- Ties the top of a wafer aligner's housing together and carries its chuck bearings. 40 a year.
- Datum: chuck axis; x right, y to the rear; underside at z 0.
- Bearing housing: 31.96 mm spigot from above, flange 52 mm, four M3 screws on a 42 mm circle at 45°.
- Side walls: M3 threads at x ±53.5, y 14 and 40; 3 mm dowels at x ±54.1, y 27, standing up 3 mm.
- A column has an M3 thread at (−5, 43), a sensor post one at (0, −57). The post rises from y −64 forward.
- An encoder reader hangs from M3 screws at (±14, −27.7).
- A rubber buffer, 8 mm across, glued at (10.5, 24.5) underneath, stops a lift with 120 N.
- The rear cover must lift off upward; its inner faces are at x ±58.1 and y 65.1.
- The front covers' outer faces run at 45° from (0, −72.5).

This plate locates the chuck, so it is one milled piece of 6061, with the housing's bore and the dowel holes in it.

The worst load is the lift's 120 N against the buffer. Taking only a strip 45 mm wide behind the bore, 6 mm thick and 107 mm between the wall screws, it bends 120 × 107³ / (48 × 69,000 × 810) = 0.055 mm. So 6 mm is enough.

The sides stop at x ±58 and the back at y 65, just inside the rear cover, which can then slide up past them. The front edges follow the covers' 45° faces, and the nose is cut off at y −62, 2 mm short of the post.

Six countersunk M3 screws hold the plate, so no screw head stands up under the turning disc. The dowel sockets are 3.03 mm for an easy fit. A seat 8.2 mm wide and 3 mm deep keeps the buffer in place.

CAD program (build123d, mm):

```python
"""Top plate."""

from build123d import *

SHEET = 0.91
SLIP = 0.03  # by which the sockets for a pair of dowels are reamed over
EDGE = 0.5
CLEAR = {2: 2.4, 2.5: 2.9, 3: 3.4, 4: 4.5, 5: 5.5, 6: 6.6, 8: 9}
SINK = 2.24  # an ISO 10642 head, in diameters
DOWEL_D = 3
DOWEL_OUT = 3
DOWEL_SOCKET = DOWEL_OUT + 0.5
SOCKET_D = DOWEL_D + SLIP
CASE_X = 59
CASE_TIP = -72.5
CASE_BACK = 66
KNEE_R, BACK_R = 4, 7
CHEEK_T = 8
CHEEK_X = CASE_X - SHEET - CHEEK_T  # inner faces
CHEEK_MID = CHEEK_X + CHEEK_T / 2
TOP_DOWEL_Y = 27
COLUMN_X = -5
COLUMN_Y = 39
COLUMN_T = 8
TOP_T, TOP_NOSE = 6, -62
TOP_INSET, TOP_SCREW_X = 1, 53.5  # the rear cover lifts off past the top plate
TOP_SCREWS_Y, TONGUE_SCREW_Y = (14, 40), -57
TOP_SCREWS = [(x, y) for x in (-TOP_SCREW_X, TOP_SCREW_X) for y in TOP_SCREWS_Y] + [(COLUMN_X, COLUMN_Y + COLUMN_T / 2), (0, TONGUE_SCREW_Y)]
HOUSING_D = 32
HOUSING_PCD = 42
ENCODER_D = 20.37
ENCODER_GAP = 0.5
READER_FACE = ENCODER_D / 2 + ENCODER_GAP
READER_SCREWS = [(x, -READER_FACE - 17) for x in (-14, 14)]
BUFFER_AT = (10.5, 24.5)
BUFFER_SEAT = 8.2
BUFFER_SINK = 3
Z = Vector(0, 0, 1)


def outline(*corners):
    """A closed figure of (x, y) or (x, y, corner radius)."""
    area = sum(a[0] * b[1] - b[0] * a[1] for a, b in zip(corners, corners[1:] + corners[:1]))
    with BuildSketch() as figure:
        Polygon(*[c[:2] for c in (corners if area > 0 else corners[::-1])], align=None)
        for x, y, *radius in corners:
            if radius:
                fillet(figure.vertices().sort_by_distance((x, y, 0))[0], radius[0])
    return figure.sketch


def symmetric(*half):
    """The figure whose right half has these corners."""
    return outline(*half, *[(-c[0], *c[1:]) for c in half[::-1] if c[0]])


def facing(way, *points):
    """Places on a face that looks that way."""
    return [Plane(point, z_dir=way).location for point in points]


def level(points, z):
    return [Pos(x, y, z) for x, y in points]


def circle(diameter, z, count=4):
    return [Rot(Z=45 + 360 * k / count) * Pos(diameter / 2, 0, z) for k in range(count)]


def countersunk(size, depth=None):
    CounterSinkHole(CLEAR[size] / 2, SINK * size / 2, depth, 90)


def dowel_socket():
    Hole(SOCKET_D / 2, DOWEL_SOCKET)


side = CASE_X - TOP_INSET
with BuildPart() as plate:
    extrude(symmetric((TOP_NOSE - CASE_TIP, TOP_NOSE), (side, CASE_TIP + side, KNEE_R), (side, CASE_BACK - TOP_INSET, BACK_R)), TOP_T)
    chamfer(plate.edges().group_by(Axis.Z)[-1], EDGE)
    Hole(HOUSING_D / 2)
    with Locations(*circle(HOUSING_PCD, 0), *level(READER_SCREWS, 0)):
        Hole(3 / 2)
    with Locations(*level(TOP_SCREWS, TOP_T)):
        countersunk(3)
    with Locations(*facing(-Z, (CHEEK_MID, TOP_DOWEL_Y, 0), (-CHEEK_MID, TOP_DOWEL_Y, 0))):
        dowel_socket()
    with Locations(*facing(-Z, (*BUFFER_AT, 0))):
        Hole(BUFFER_SEAT / 2, BUFFER_SINK)

result = plate.part
```
